A robot's cables rise through a plastic tube, which hangs by its flange from the underside of the base. This part goes between the flange and the heads of its screws.

- Flange: acetal, 110 mm outside, 8 mm thick; the tube's bore is 60 mm.
- Screws: four M6 cap screws on a 92 mm circle, heads 10 mm across, each tightened to about 5 kN.
- The acetal should see no more than 10 MPa for years on end.
- Cables bend into the tube from below and must not rub on an edge.
- Nothing turns here.
- Quantity: 100 a year.

A bare M6 head presses on about 44 mm² of plastic: 5,000 / 44 = 114 MPa. Acetal would creep away under that and the screws would go slack.

One steel ring under all four heads cures it if it is stiff enough, and at 3 mm it is not. With 110 mm outside and 70 mm inside it covers about 5,500 mm², so the mean pressure is 20,000 / 5,500 = 3.6 MPa. But the ring bends between the screws, and the pressure gathers under the heads. At 3 mm, take it as a steel strip 20 mm wide (I = 45 mm⁴) on 8 mm of acetal with E = 2,800 MPa, which gives 7,000 N/mm of sinking for each mm of strip: λ = (7,000 / (4 × 210,000 × 45))^¼ = 0.117 per mm, and the peak is 5,000 × 0.117 / (2 × 20) = 15 MPa, 5 over the limit. So the ring is 8 mm thick: I rises to 853 mm⁴, λ falls to 0.056 per mm, and the peak to 5,000 × 0.056 / (2 × 20) = 7 MPa. The base's designer is asked for M6 screws 25 mm long in place of 20, which reach 25 − 8 − 8 = 9 mm into the base. Four loose washers would spread the load less and could be forgotten.

The 70 mm opening stands back 5 mm all round from the tube's bore, which keeps the steel edge away from the cables: over the ring's 8 mm, even a cable that bends away from the tube's wall at a radius of 30 mm strays only 8² / (2 × 30) = 1.1 mm. The ring, 8 mm thick, is laser-cut from S235 with four 6.6 mm holes on the 92 mm circle, and painted. It needs no machining.

The part in OpenSCAD (millimetres):

```openscad
// Guide ring. Spreads the screws' force over the cable guide's flange.

$fn = 96;

bore = 70;
outside = 110;
thickness = 8;  // a ring of 3 would bend between the screws and overload the acetal under their heads
bolt_circle = 92;
bolt_count = 4;
bolt_start = 45;
d = 6.6;
eps = 0.01;

// The spots of a bolt circle.
module bolt_spots(d, count, start = 0) {
    for (k = [0 : count - 1])
        rotate([0, 0, start + 360 * k / count])
            translate([d / 2, 0, 0])
                children();
}

module hole(d) {
    translate([0, 0, -eps])
        cylinder(d = d, h = thickness + 2 * eps);
}

difference() {
    cylinder(d = outside, h = thickness, $fn = 192);
    hole(bore, $fn = 192);
    bolt_spots(bolt_circle, bolt_count, bolt_start)
        hole(d);
}
```
